This piston takes the booster rod's push in a car's brake master cylinder. Distances run forward from the snap ring that stops it at rest.

- Finished bore 22.20 mm; ring's hole 20.1 mm.
- A fixed seal lip, 21.5 mm free bore, stands at 50 mm. At rest fluid must pass under it from the chamber ahead to the tank; 1.4 to 2.1 mm of travel must shut this.
- A rear seal at 36.5 to 41 mm needs an unbroken surface over the 36 mm stroke.
- The next piston's back is at 73 mm; contact comes after 18 mm.
- A spring stack 17 mm across seats at 36 mm, held by a stem with a knurled 3 mm peg, 5 mm long, under a 60° cone.
- The 14 mm round-ended rod bears between 15 and 20 mm and needs 40 mm of guidance. Push: 5,950 N at 150 bar.
- DOT 4, −40 to 120 °C; 300,000 yearly.

All the stations are fixed, so the work lies in the surfaces between them. The piston is turned from 6061-T6 bar, cross drilled and hard anodised for wear under the seals. It is turned to 22.135 mm; the coating brings it to about 22.16 mm, with 0.04 mm of play.

The nose is 55 mm ahead of the shoulder, which gives the 18 mm stroke. A waist 0.7 mm deep with four 2 mm holes opens the chamber at rest. Its 25° ramp meets the lip after 1.6 mm, so no hole edge touches rubber.

The spring pocket is 17.5 mm across and 19 mm deep. Its wall sees 15 × 8.75/2.3 = 57 MPa at proof pressure, well under yield. A countersunk 2.9 mm hole grips the peg and sets its depth.

Behind the shoulder an 18.5 mm shank clears the ring. The 15 mm rod socket is 45 mm deep, and 8 mm of solid metal parts it from the stem's hole.

The part in CadQuery (millimetres):

```python
"""Primary piston, drawn from its nose back toward the rod.

Names with Y are places along the bore, counted back from the body's closed end; the snap ring is at CLIP_Y.
"""

from math import radians, tan
import cadquery as cq

BORE = 25.4 * 7 / 8
FLOOR_Y = 6
STROKE = 18  # of each circuit
GROOVE_W = 4.5
LAND = 1
GUIDE_LAND = 1.5
HEEL_Y = (46, 101)  # the walls behind the two pressure seals
FEED_Y = [y + LAND for y in HEEL_Y]
LIP_SEALS = ((FEED_Y[0] + GROOVE_W + GUIDE_LAND, 1), (FEED_Y[1] + 2 * GROOVE_W + GUIDE_LAND, -1))  # y of the heel, and the way the lips point
SEAL_EDGE = 2
LIP_SQUEEZE = 0.3
CLIP_Y = LIP_SEALS[1][0] + 2 * STROKE + 0.5
POINT = tan(radians(31))  # depth of a 118 degree cone per mm of radius
PISTON_D, PISTON_LEAD, PISTON_EDGE = BORE - 0.09, 1.5, 0.4  # 0.04 of play once bore and piston are anodised
CUT_OFF, WAIST, WAIST_L, RAMP = 1.6, 0.7, 2.6, tan(radians(25))  # at rest the seal's lip hangs free in a waist, whose rear ramp meets it after the cut-off travel
CROSS_D, CROSS_HOLES = 2, 4
PRIMARY_Y = 94
PRIMARY_L = 85
POCKET_D, CAGE_L, SEAT_Y = 17.5, 48, (FLOOR_Y, 65)
CAGE_SLACK = 1  # the secondary's cage stays this much closed, so that its spring holds both packs against the snap ring
POCKET_Y = (SEAT_Y[0] + CAGE_L - CAGE_SLACK, SEAT_Y[1] + CAGE_L)
SHANK_D, PUSHROD_D, PUSHROD_DEPTH = 18.5, 15, 45
PRIMARY = {"length": PRIMARY_L, "heel": HEEL_Y[1] - PRIMARY_Y, "pocket": POCKET_Y[1] - PRIMARY_Y,
           "back_depth": PUSHROD_DEPTH, "shoulder": CLIP_Y - PRIMARY_Y}
STEM_SPARE = 1
PEG_HOLE = 2.9
PEG_KNURL = 3
PEG_L = 5
SINK_D, SINK = 5, tan(radians(60))  # the stem is pressed until its cone seats in a 60 degree countersink, which sets the cage's length
PEG_AT = SINK * (SINK_D - PEG_KNURL) / 2  # below the pocket's floor


def waist_end(heel):
    """Where the ramp starts to rise from the waist's floor, from the piston's nose."""
    return heel - SEAL_EDGE + CUT_OFF - (WAIST - LIP_SQUEEZE) / RAMP


def piston_outside(length, heel, shoulder):
    """Corners (r, z) from the waist to the back, which is stepped down."""
    r, shank, end, edge = PISTON_D / 2, SHANK_D / 2, waist_end(heel), PISTON_EDGE
    waist = [(r, end - WAIST_L - WAIST / RAMP), (r - WAIST, end - WAIST_L), (r - WAIST, end), (r, end + WAIST / RAMP)]
    return waist + [(r, shoulder - edge), (r - edge, shoulder), (shank, shoulder), (shank, length - edge), (shank - edge, length)]


def piston(length, heel, pocket, back_depth, shoulder):
    """A plunger with its nose at z = 0: spring pocket, stem hole, cross holes in the waist, and a socket for the pushrod."""
    r, seat, peg = PISTON_D / 2, POCKET_D / 2, PEG_HOLE / 2
    hole, floor = pocket + PEG_AT + PEG_L + STEM_SPARE, length - back_depth
    back = [(PUSHROD_D / 2, length), (PUSHROD_D / 2, floor), (0, floor - POINT * PUSHROD_D / 2)]
    part = (
        cq.Workplane("XZ")
        .polyline([(0, hole + POINT * peg), (peg, hole), (peg, pocket + SINK * (SINK_D / 2 - peg)), (SINK_D / 2, pocket), (seat, pocket), (seat, 0),
                   (r - PISTON_EDGE, 0), (r, PISTON_LEAD), *piston_outside(length, heel, shoulder), *back])
        .close()
        .revolve(360, (0, 0, 0), (0, 1, 0))
    )
    cross = cq.Workplane("YZ", origin=(0, 0, waist_end(heel) - WAIST_L / 2)).circle(CROSS_D / 2).extrude(2 * r)
    for i in range(CROSS_HOLES):
        part = part.cut(cross.rotate((0, 0, 0), (0, 0, 1), i * 360 / CROSS_HOLES))
    return part


result = piston(**PRIMARY)
```
